Needed: a seal for each end of a greased wheel bearing, 40,000 a year. It must keep dust and oil mist out, yet let surplus grease escape when the user pumps in more.

Axial positions count outward from the middle of the groove that holds it.

- Groove, in the turning wheel: 35.4 mm diameter, 1.5 wide, corners R0.5, entered through a 33 mm recess. The seal is fitted by hand and has no other fastening.
- Rim, standing still: 31 mm diameter, ground steel, straight from 0.24 to 2.04. The wheel floats 0.09 mm either way.
- The wheel's end face is at 2.35; nothing may stick out past it.
- Speed: up to 1,000 rpm, or 1.6 m/s at the rim.
- Lithium grease, -20 to +80 °C.

Grease must leave but dirt must not enter, so the lip points outward: pressure from inside lifts it, and its own stretch closes it again. Nitrile rubber stands the grease and the temperature, and compression moulding gives the whole shape in one piece.

The heel is moulded 35.8 mm across for a 35.4 mm groove. It springs out to the bottom and turns with the wheel. Its 1.4 mm width slips into the 1.5 mm groove without jamming, and its R0.5 corners match.

The lip's bore is 30.8 mm as moulded. Squeezing the heel brings it to about 30.4, an estimate, so the 31 mm rim stretches it by some 0.3 mm a side.

It touches on a band 0.3 mm long, from 0.9 to 1.2 mm out, which stays over 0.5 mm inside the rim's straight part at either end of the float. The lip ends in a flat 0.6 mm wide, where the mould can part away from the sealing band.

CAD program (FreeCAD, mm):

```python
"""Lip seal. As moulded: the heel, about z = 0, springs into the ring's groove; the lip points outward and is stretched on the rim."""

import FreeCAD as App
import Part
from FreeCAD import Vector

rim_d = 31
groove_d = 35.4
groove_r = 0.5
lip_w = 0.6
heel_w, heel_bore = 1.4, 33  # narrower than its groove
heel_spring = 0.2  # moulded so much larger a side, so that it springs out to the groove's bottom
lip_h, lip_stretch, lip_land, lip_root_d = 1.2, 0.1, 0.3, 32.8


def circle_at(part, d, z):
    """The round edge of diameter d at height z."""
    rounds = [e for e in part.Edges if isinstance(e.Curve, Part.Circle)]
    return [e for e in rounds if abs(2 * e.Curve.Radius - d) < 1e-3 and abs(e.Curve.Center.z - z) < 1e-3]


heel_r, lip_r = groove_d / 2 + heel_spring, rim_d / 2 - lip_stretch
points = [
    (heel_bore / 2, -heel_w / 2), (heel_r, -heel_w / 2), (heel_r, heel_w / 2), (lip_root_d / 2, heel_w / 2),
    (lip_r + lip_w, lip_h), (lip_r, lip_h), (lip_r, lip_h - lip_land)]
profile = Part.Face(Part.makePolygon([Vector(x, 0, z) for x, z in points + points[:1]]))
seal = profile.revolve(Vector(0, 0, 0), Vector(0, 0, 1), 360)
seal = seal.makeFillet(groove_r, circle_at(seal, 2 * heel_r, -heel_w / 2) + circle_at(seal, 2 * heel_r, heel_w / 2))

result = seal
Part.show(result)
```
